Inside the robot's left leg, one part stays level on the hip axle while the leg swings 10° each way. Datum: axle centre and the leg's middle plane, outward positive.

- Axle: 5 mm steel hexagon ending at -4 mm, tapped M3. No play allowed.
- Leg: turns on this part in 10.2 mm bores that start 1.7 mm to each side of the plane.
- Pelvis: turns on it in a 9.8 mm bore, from -20.7 to -15.5 mm. The next part on the axle bears at -21 mm.
- Link to the foot: 4.15 mm bore, 22 mm ahead of the axle, from -5 to -2 mm. A rib of the leg at -5.4 mm keeps it from sliding off inward.
- Centring spring: 8 mm across, 18 mm long, lying fore and aft 24 mm below the axle. The leg's seats squeeze it from either end.
- The leg's stop key: radii 10 to 14 mm, 28° wide, centred 14° below the rearward level.

At worst the arm takes 1.35 N m from the axle and 0.5 N m from the stop key, and the link holds both. Indoors; 50,000 a year.

Everything except the bearings lies near one plane, so I make a flat plate, 3 mm thick, with a hub through it. Acetal lets leg, pelvis and link all turn directly on the moulding.

The hub is 10 mm across at the plate. Its draft brings it down to 9.7 mm where the pelvis's bore begins and 9.5 mm at the inner end, so it turns in that bore with about 0.2 mm of play. It reaches outward to 6 mm for the leg, and inward to -21 mm for the leg, the pelvis and the next part. Its hexagon is 0.08 mm tight over 7.5 mm. Beyond the axle's end a 3 mm floor takes an M3 screw, with its head sunk in the hub.

The link turns on a 4 mm peg. Its load is (1,350 + 500) / 22 = 84 N, acting 2 mm from the plate: 84 × 2 / 6.3 = 27 MPa. A sharp root would raise this about 2.5 times, to nearly 70 MPa, and acetal yields at about 65 MPa. So the root has a 0.4 mm radius, which raises it only about 1.8 times: 27 × 1.8 = 49 MPa. The radius fits in the 0.5 mm gap between plate and link; if the link drifts outward, the radius stops it just short of the plate.

An 18 × 8.6 mm window holds the spring, so the leg squeezes it whichever way it swings. A curved window, 48° long, lets the stop key travel 10° each way and then ends the swing. Both windows and the hub draw in one direction, so the injection mould needs no slides.

The part in CadQuery (millimetres):

```python
"""Hip arm left."""

import math
import cadquery as cq

BOSS_DRAFT = 0.7
LEG_X = 51
HIP = (8, 166)
LINK_OFFSET = 22
LINK_LEVEL = -5
LINK_ROOT = 0.4  # radius at the root of the link's peg; it ends short of the link
SWING = 10
LEG_STOP = (10, 14, -14, 14)
HIP_HEX, HIP_HUB_D, HIP_HUB_END, HIP_AXLE_END = 5, 10, 30, 47
CENTRING_AT = 24
CENTRING_LENGTH = 18
HEX_GRIP = 0.08  # hubs are pressed on their hexagons, so that the body has no play on its axle
HEX_LAND = 7.5


def polar(centre, radius, angle):
    return centre[0] + radius * math.cos(math.radians(angle)), centre[1] + radius * math.sin(math.radians(angle))


def turned(centre, profile):
    """A solid of revolution from (radius, height) points."""
    return cq.Workplane("XZ", origin=(*centre, 0)).polyline(profile).close().revolve(360, (0, 0, 0), (0, 1, 0))


def stop_window(centre, key, travel):
    """The window in which that stop turns through its travel."""
    inner, outer, middle, half = key
    inner, outer = inner - 0.3, outer + 0.3
    start, end = middle - half + travel[0] - 0.2, middle + half + travel[1] + 0.2
    mean = (start + end) / 2
    return (
        cq.Workplane("XY")
        .moveTo(*polar(centre, inner, start))
        .lineTo(*polar(centre, outer, start))
        .threePointArc(polar(centre, outer, mean), polar(centre, outer, end))
        .lineTo(*polar(centre, inner, end))
        .threePointArc(polar(centre, inner, mean), polar(centre, inner, start))
        .close()
        .extrude(2, both=True)
    )


def hexagon(centre, flats, base, top, mouth):
    """A hexagonal bore: true to size from base to top, and drafted from there to its mouth."""
    corners = 2 / math.sqrt(3)
    wide = flats + 2 * (base - mouth) * math.tan(math.radians(BOSS_DRAFT))
    land = cq.Workplane("XY", origin=(*centre, base)).polygon(6, flats * corners).extrude(top - base)
    entry = (
        cq.Workplane("XY", origin=(*centre, mouth))
        .polygon(6, wide * corners)
        .workplane(offset=base - mouth)
        .polygon(6, flats * corners)
        .loft(ruled=True)
    )
    return land.union(entry)


LINK_HIP = (HIP[0] - LINK_OFFSET, HIP[1])
CENTRING = polar(HIP, CENTRING_AT, 270)


def make_hip_arm_left():
    """Stays level on the hip axle: it holds the link's top and the centring spring.

    The axle's centre in the leg's middle plane is at (8, 166, 0); x runs to the rear, y up and z outward.
    """
    y, z = HIP
    plate = [(y - 26, z - 4), (y - 12.5, z - 14), (y - 12.5, z - 31.5), (y + 12.5, z - 31.5), (y + 12.5, z - 14), (y + 16.5, z - 6), (y + 16.5, z + 7), (y - 26, z + 5)]
    inner, floor = HIP_HUB_END - LEG_X, HIP_AXLE_END - LEG_X
    slope = math.tan(math.radians(BOSS_DRAFT))
    hub_r = HIP_HUB_D / 2

    body = (
        cq.Workplane("XY")
        .polyline(plate)
        .close()
        .extrude(1.5, both=True)
        .edges("|Z and <X")
        .fillet(3)
        .edges("|Z and (<Y or >Y)")
        .fillet(2)
    )
    peg = cq.Workplane("XY", origin=(*LINK_HIP, LINK_LEVEL - 0.2)).circle(2).extrude(0.2 - LINK_LEVEL)
    hub = turned(HIP, [(0, inner), (hub_r - (-1.5 - inner) * slope, inner), (hub_r, -1.5), (hub_r, 1.5), (hub_r - 4.5 * slope, 6), (0, 6)])
    body = body.union(peg).union(hub)

    bore = turned(HIP, [(0, floor), (1.6, floor), (1.6, floor + 3), (3.2, floor + 3), (3.2 + (3 - floor) * slope, 6), (0, 6)])
    spring = cq.Workplane("XY").center(*CENTRING).rect(CENTRING_LENGTH, 8.6).extrude(2, both=True)
    body = (
        body.cut(hexagon(HIP, HIP_HEX - HEX_GRIP, floor - HEX_LAND, floor, inner))
        .cut(bore)
        .cut(stop_window(HIP, LEG_STOP, (-SWING, SWING)))
        .cut(spring)
    )

    # the circle where the link's peg meets the plate
    return body.edges("%CIRCLE").edges(cq.selectors.NearestToPointSelector((*LINK_HIP, -1.5))).fillet(LINK_ROOT)


result = make_hip_arm_left()
```
